The arms of a scissor lift are folded steel channels with a 4 mm web. Near each end pin the flanges stop, and the web alone runs on to the pin. That end is too soft sideways. Measure from the pin's axis along the arm.

- A welded boss of 50 mm diameter surrounds the pin and stands 34 mm proud inside the channel.
- The web is 54 mm wide near the pin. The flanges begin at 55 mm. Between their bend radii the web is flat over 56 mm.
- Screw holes in the web begin at 290 mm and must stay free.
- Side wind on the raised platform bends each end across the web with 30 N m.
- Outdoors when raised. 240 a year.

Between boss and flanges, 30 N m meets a bare web of 54 x 4 mm: 30,000 / 144 mm³ = 208 MPa, and it bends visibly. So I add thickness where the flanges are missing.

A 12 mm plate welded on the web makes 16 mm in all. The stress falls to about 14 MPa, and the section is some 60 times stiffer.

The plate is 52 mm wide, which leaves 2 mm each side on the flat for the weld. It reaches to 160 mm, 105 mm past the start of the flanges, so the moment can pass into them. The end at the pin is cut to the boss's 25 mm radius, and wraps round it for a continuous seam.

It is S355 like the arm, cut by laser.

The model, in build123d:

```python
"""Arm doubler."""

from build123d import *

DOUBLER = (15, 160, 52, 12)  # stiffens an arm's end against side wind: from and to along the arm, width, thickness
BOSS_D = 50
CUT = Mode.SUBTRACT


def across(axis, at):
    return {"X": Plane.YZ.offset(at), "Y": Plane.XZ.offset(-at), "Z": Plane.XY.offset(at)}[axis]


def both(size, middle=0):
    return middle - size / 2, middle + size / 2


def block(xs, ys, zs, mode=Mode.ADD):
    with Locations((sum(xs) / 2, sum(ys) / 2, sum(zs) / 2)):
        Box(abs(xs[1] - xs[0]), abs(ys[1] - ys[0]), abs(zs[1] - zs[0]), mode=mode)


def rods(d, axis, span, spots=((0, 0),), mode=Mode.ADD):
    with Locations(*[across(axis, sum(span) / 2).location * Location(spot) for spot in spots]):
        Cylinder(d / 2, abs(span[1] - span[0]), mode=mode)


def holes(d, axis, span, spots=((0, 0),)):
    rods(d, axis, span, spots, CUT)


start, end, w, t = DOUBLER
with BuildPart() as plate:  # about the pin; it fits round the boss
    block((start, end), both(w), (0, t))
    holes(BOSS_D, "Z", (0, t))

result = plate.part
```
